Each port of a patch panel gets a field on which the installer writes a room number by hand, at least 12 x 6 mm. It goes on the painted steel face above the port, whose centre is the datum. A 3.4 mm notch for a 3 mm light, its edge bevelled by 0.25 mm, is centred 10.5 mm up and must stay uncovered; the face is flat up to 19.35 mm, where it bends away, and the next port is 15.5 mm to the side. Pen and pencil must both hold, indoors, at -10 to 60 °C. With 24 on a panel, the year's need is 480,000.

Only 6.9 mm of flat face lies between the bevel of the light's notch and the bend. A plain rectangle 6 mm high would have just 0.9 mm to spare there, so the label reaches down beside the light and is notched around it.

It is 13.5 x 8 mm, centred 15 mm above the port. Its top edge stays 0.35 mm short of the bend, where film would peel, and 2 mm of face shows between neighbours. The notch is 4.4 mm across and shares its centre with the one in the steel. At the steel's own 3.4 mm, the film would overhang the bevel by 0.25 mm, and a label stuck on even slightly off centre would cover part of the steel's notch. At 4.4 mm it clears the bevel by 0.25 mm, and can sit 0.5 mm too low or to the side before it reaches the steel's notch. An even rim of steel around the light also shows where the label belongs. Above the label's notch, 13.5 x 6.3 mm is free for writing.

The material is white write-on PET film with adhesive, 0.15 mm thick, cut with a steel-rule die. Corners rounded by 0.5 mm lift less easily under a finger.

CAD program (CadQuery, mm):

```python
"""Port label. The origin is the label's own centre, 15 mm above the port's, on the adhesive side."""

import cadquery as cq

LED_Y, LED_NOTCH = 10.5, 3.4  # the notch in the steel
NOTCH_GAP = 0.5  # from the steel's notch to the film: its bevel of 0.25, and 0.25 of bare face
LABEL_L, LABEL_H, LABEL_Y, LABEL_R = 13.5, 8, 15, 0.5
FILM = 0.15  # self-adhesive write-on film

label = (
    cq.Workplane("XY")
    .box(LABEL_L, LABEL_H, FILM, centered=(True, True, False))
    .edges("|Z")
    .fillet(LABEL_R)
)
notch = (
    cq.Workplane("XY")
    .center(0, LED_Y - LABEL_Y)
    .circle(LED_NOTCH / 2 + NOTCH_GAP)
    .extrude(FILM)
)

result = label.cut(notch)
```
